A table lamp's head and its weighted front foot are joined by one piece, which also serves as the rear foot. Sizes are taken from the upright's axis and the desk.

- Front foot: a bar with its axis 149 mm ahead and 12.5 mm up. Its socket is 10.2 mm across and receives this piece to 4.5 mm beyond the bar's axis. A 3 mm pin crosses both there, near vertical.
- Rear: this piece itself touches the desk near the base of the upright.
- Head: pivot centre 76 mm ahead and 220 mm up, on an arm axis rising forward at 28°. The pivot's shoulder seats 9 mm short of the centre; its shank is 6.4 mm across and 12 long.
- An M3 × 3 screw from underneath, 6 mm from the arm's end, locks the shank.
- Hand loads reach 1 N m. Bright, wipeable surface. 5,000 a year.

One mild steel tube, 10 mm outside to suit the socket, does the whole job with two bends in one plane. The lower bend, radius 28 mm, rests on the desk; from it the leg climbs 3.6° to the bar. The upper bend has a radius of 58 mm. Both are above 2.5 diameters, and the straights of 112 mm between them and 42 mm at the top give the bender something to grip.

Strength does not set the wall: 1 N m on the plain 10 × 2 section is only 12 MPa. The screw does. Opening the 6 mm bore to 6.5 for the shank leaves 1.75 mm, which is 3.5 turns of M3. The bore is opened for 14 mm, so the shank never bottoms before its shoulder seats.

The ends get a 1.2 mm outside chamfer. Holes are drilled after bending, and the tube is then chromed.

The part in OpenSCAD (millimetres):

```openscad
/*
Stand tube.

The origin is on the bar's axis, and X runs forward along the lower leg, which climbs 3.6 degrees from the desk.
The location BAR takes the tube to the upright's axis and the desk.
*/

$fn = 96;
eps = 0.01;
SIDES = 48; // facets around the tube

BAR_D = 25;
BAR_X = 149; // from the upright to the crossbar's axis
TUBE_D = 10;
TUBE_EDGE = 1.2;
TUBE_WALL = 2;
FOOT_R = 28; // lower bend
KNEE_R = 58; // upper bend
RISE = 28; // degrees, of the tube's top leg
BALL_X = 76;
BALL_Z = 220;
TUBE_IN = 17;
STUD_HOLE = 6.5; // drilled in the tube's top
STUD_DEPTH = 14;
SET_D = 3;
SET_AT = 6;
PIN_D = 3;
COLLAR_TOP = 9;
FOOT_DX = BAR_X - FOOT_R;
FOOT_DZ = FOOT_R + (TUBE_D - BAR_D) / 2;
SLOPE = asin(FOOT_R / norm([FOOT_DX, FOOT_DZ])) - atan2(FOOT_DZ, FOOT_DX);
FOOT_BEND = 90 + SLOPE;
KNEE_BEND = 90 - RISE;
KNEE_SETBACK = KNEE_R * tan(KNEE_BEND / 2);
TUBE_START = TUBE_IN - BAR_D / 2;
LEG_L = TUBE_START + sqrt(pow(FOOT_DX, 2) + pow(FOOT_DZ, 2) - pow(FOOT_R, 2));
UPRIGHT_L = BALL_Z - BALL_X * tan(RISE) - KNEE_SETBACK - FOOT_R - TUBE_D / 2;
TOP_L = BALL_X / cos(RISE) - KNEE_SETBACK - COLLAR_TOP;

// locations, each a position and a rotation
BAR = [[BAR_X, 0, BAR_D / 2], [0, -SLOPE, 0]];
STUD = [[BALL_X, 0, BALL_Z], [0, -90 - RISE, 0]];

// unit vectors in the XZ plane, along a heading and to its left
function along(heading) = [cos(heading), sin(heading)];
function left(heading) = [-sin(heading), cos(heading)];

// stations of a clockwise bend that sets off at the given heading, each a point and a heading
function bend(start, radius, heading, angle) =
    let (steps = ceil(angle / 360 * $fn))
    [for (i = [0 : steps])
        let (a = heading - angle * i / steps)
        [start + radius * (left(a) - left(heading)), a]];

// circle of points around a station
function ring(station, r) =
    let (p = station[0], side = left(station[1]))
    [for (i = [0 : SIDES - 1])
        let (t = 360 * i / SIDES)
        [p[0] + r * cos(t) * side[0], r * sin(t), p[1] + r * cos(t) * side[1]]];

// station moved along its heading
function moved(station, d) = [station[0] + d * along(station[1]), station[1]];

start = [[TUBE_START, 0], 180];
foot = bend(moved(start, LEG_L)[0], FOOT_R, 180, FOOT_BEND);
upright_end = moved(foot[len(foot) - 1], UPRIGHT_L);
knee = bend(upright_end[0], KNEE_R, 90 - SLOPE, KNEE_BEND);
end = moved(knee[len(knee) - 1], TOP_L);
path = concat([start], foot, knee, [end]);

// up the outside with its chamfered ends, and back down the bore
module tube() {
    r = TUBE_D / 2;
    last = len(path) - 1;
    rings = concat(
        [ring(start, r - TUBE_EDGE), ring(moved(start, TUBE_EDGE), r)],
        [for (i = [1 : last - 1]) ring(path[i], r)],
        [ring(moved(end, -TUBE_EDGE), r), ring(end, r - TUBE_EDGE)],
        [for (i = [last : -1 : 0]) ring(path[i], r - TUBE_WALL)]
    );
    n = len(rings);
    polyhedron(
        points = [for (points = rings) for (p = points) p],
        faces = [
            for (i = [0 : n - 1]) for (j = [0 : SIDES - 1])
                let (
                    a = i * SIDES,
                    b = (i + 1) % n * SIDES,
                    k = (j + 1) % SIDES
                )
                for (face = [[a + j, a + k, b + k], [a + j, b + k, b + j]]) face
        ],
        convexity = 6
    );
}

// in the tube's own frame, z into the tube
module at_tube_top() {
    rotate(-BAR[1])
        translate(STUD[0] - BAR[0])
            rotate(STUD[1])
                translate([0, 0, COLLAR_TOP])
                    children();
}

module pin_hole() {
    cylinder(d = PIN_D, h = BAR_D, center = true);
}

module stud_hole() {
    at_tube_top()
        translate([0, 0, -eps])
            cylinder(d = STUD_HOLE, h = STUD_DEPTH + eps);
}

// from the tube's top, z out through its underside
module set_hole() {
    at_tube_top()
        translate([0, 0, SET_AT])
            rotate([0, -90, 0])
                cylinder(d = SET_D, h = TUBE_D);
}

difference() {
    tube();
    union() {
        pin_hole();
        stud_hole();
        set_hole();
    }
}
```
